This cover closes the side of a drone's body from its front right arm to a panel at the nose. Left and right are as seen by someone facing the nose; the arm points 45 degrees to the right of it. Points are (along the arm from the aircraft's axis, sideways toward the nose); heights start at the lower plate.

1. Lower plate: edge through (132, 62), (256, 55), (354, 25); fixing holes (180, 51), (303, 33).
2. Upper plate: underside at 44 mm; fixing holes (180, 67), (300, 51). All holes are 3.4 mm.
3. A band hangs outside the cover's top, down to 40 mm; it is 1.5 mm thick, with its outer face through (145, 84), (212, 81), (279, 72), (324, 57), (354, 40). Rain must not get in behind it.
4. The arm's clamp reaches 23 mm sideways.
5. The nose panel's edge is 23 mm right of the aircraft's centre plane, its back 116 mm ahead of the axis. Close the gap beside it.

It carries no flight load, only handling. 40 a year, white.

At 40 a year, a curved, leaning wall with inward bosses doesn't earn a mould. I print it in PA12 powder and paint it.

The wall is nominally 1.5 mm thick, in fact about 1.2 to 1.6 mm square to its face, and leans inward from the band to the lower plate. Its top is at 41 mm, so the band laps it by 1 mm and sheds the rain. That edge is free between its fixings, so a rib inside widens it to 7 mm and keeps it from waving or being pushed in by hand.

Four bosses, 12 mm high, stand against the two plates at the given holes. Each has a 2.3 mm pilot for a thread-forming screw, which saves inserts.

Beside the arm the cover stops 24 mm from the axis, 1 mm clear of the clamp. At the nose it turns in as a flat 1.5 mm wall, 24 mm from the centre plane. This runs back to the panel's rear face and leaves a 1 mm gap along its edge.

The part in build123d (millimetres):

```python
"""Right skirt, drawn in its place on the aircraft: the nose points to -Y, right is +X, and z starts at the ground, 581 mm below the lower plate's upper face."""

import functools
import math
from itertools import accumulate
from build123d import *

UP = (Align.CENTER, Align.CENTER, Align.MIN)
PILOT = 2.3  # for the 2.9 mm thread-forming screws
ARM_ANGLES = (225, 315, 45, 135)  # front left, front right, rear right, rear left
ARM_Z = 603
GAP = 44
FLOOR_Z, CEILING_Z = ARM_Z - GAP / 2, ARM_Z + GAP / 2  # inner faces of the two plates
LOBE = [(0.15, 1.04), (0.39, 1), (0.63, 0.89), (0.79, 0.7), (0.9, 0.49), (0.97, 0.27)]  # share of a lobe's length, share of its half width
LOBE_START = 37  # a level begins and ends on an evenly curved flank at the rear
SILL, EAVE = (FLOOR_Z, 122, 58, 366), (622, 143, 78, 379)
RIDGE = (641, 155, 89, 394)
SKIN = 1.5
SHELL_TOP, SHELL_BOTTOM = [(180, 67), (300, 51)], [(180, 51), (303, 33)]  # screws
LUG_W = 10
BOSS_H = 12
SKIRT_RIB = 7
ARM_OPENING, FRONT_OPENING = 48, 48
PANEL_Y = -116


def arm_frame(k):
    return Rot(0, 0, ARM_ANGLES[k])


def on_arm(k, u, v, z=0):
    return Vector(u, v, z).rotate(Axis.Z, ARM_ANGLES[k])


def lobe_points(z, notch, half, tip):
    root = notch / math.sqrt(2)
    side = [(root + f * (tip - root), g * half) for f, g in LOBE]
    lobe = [(root, -root), *[(u, -v) for u, v in side], (tip, 0), *side[::-1]]
    points = [on_arm(k, u, v, z) for k in range(4) for u, v in lobe]
    return points[LOBE_START:] + points[:LOBE_START]


def level(row):
    """The shell's outline at one height."""
    ridge = lobe_points(*RIDGE)
    steps = [0, *accumulate((b - a).length for a, b in zip(ridge, ridge[1:] + ridge[:1]))]
    return Wire(Edge.make_spline(lobe_points(*row), periodic=True, parameters=steps))


def lobed(*rows, ruled=True):
    return Solid.make_loft([level(row) for row in rows], ruled)


def between(low, high, z, inset=0):
    """The level at height z on the slope from low to high, drawn in by inset."""
    share = (z - low[0]) / (high[0] - low[0])
    return (z, *[a + share * (b - a) - inset for a, b in zip(low[1:], high[1:])])


def lugs(spots, z, height, within):
    """Lugs that reach from screws out to a wall."""
    with BuildPart(mode=Mode.PRIVATE) as part:
        with BuildSketch(Plane.XY.offset(z)):
            for spot in spots:
                arm = min(ARM_ANGLES, key=lambda a: -spot.dot(Vector(1, 0).rotate(Axis.Z, a)))
                outward = arm + math.copysign(90, spot.rotate(Axis.Z, -arm).Y)
                with Locations(Pos(spot) * Rot(0, 0, outward) * Pos(2 * LUG_W, 0)):
                    SlotCenterToCenter(4 * LUG_W, LUG_W)
        extrude(amount=height)
        add(within, mode=Mode.INTERSECT)
    return part.part


@functools.cache
def make_side_skirt():
    """The wall between two arms, drawn at the front; it stands on the bottom plate."""
    top = [on_arm(k, u, side * v) for k, side in ((0, 1), (1, -1)) for u, v in SHELL_TOP]
    bottom = [on_arm(k, u, side * v) for k, side in ((0, 1), (1, -1)) for u, v in SHELL_BOTTOM]
    core = lobed(between(SILL, EAVE, FLOOR_Z - 1, SKIN / 2), between(SILL, EAVE, EAVE[0] + 0.5, SKIN / 2), (CEILING_Z + 1, *between(SILL, EAVE, EAVE[0], SKIN)[1:]))
    with BuildPart() as skirt:
        add(lobed(SILL, EAVE))
        add(lobed(*[between(SILL, EAVE, z, wall) for z, wall in ((FLOOR_Z - 1, SKIN), (EAVE[0] - 2 * SKIN, SKIN), (EAVE[0] - SKIN, SKIRT_RIB), (EAVE[0] + 1, SKIRT_RIB))]), mode=Mode.SUBTRACT)
        with Locations(arm_frame(0) * Pos(ARM_OPENING / 2, ARM_OPENING / 2, FLOOR_Z - 1)):
            Box(RIDGE[3], RIDGE[3], 2 * GAP, align=(Align.MIN, Align.MIN, Align.MIN), mode=Mode.INTERSECT)
        add(lugs(top, CEILING_Z - BOSS_H, BOSS_H, core))
        add(lugs(bottom, FLOOR_Z, BOSS_H, core))
        with Locations(*[p + Vector(0, 0, CEILING_Z - BOSS_H) for p in top], *[p + Vector(0, 0, FLOOR_Z) for p in bottom]):
            Cylinder(PILOT / 2, BOSS_H, align=UP, mode=Mode.SUBTRACT)
    return skirt.part


@functools.cache
def make_right_skirt():
    """At the front the wall ends beside the panel, and turns in to meet it."""
    with BuildPart() as skirt:
        with Locations((FRONT_OPENING / 2, PANEL_Y, FLOOR_Z)):
            Box(SKIN, GAP, EAVE[0] - FLOOR_Z, align=(Align.MIN, Align.MAX, Align.MIN))
        add(lobed(between(SILL, EAVE, FLOOR_Z - 1, SKIN / 2), between(SILL, EAVE, EAVE[0] + 1, SKIN / 2)), mode=Mode.INTERSECT)
        add(make_side_skirt())
        split(bisect_by=Plane.YZ.offset(FRONT_OPENING / 2))
    return skirt.part


result = make_right_skirt()
```
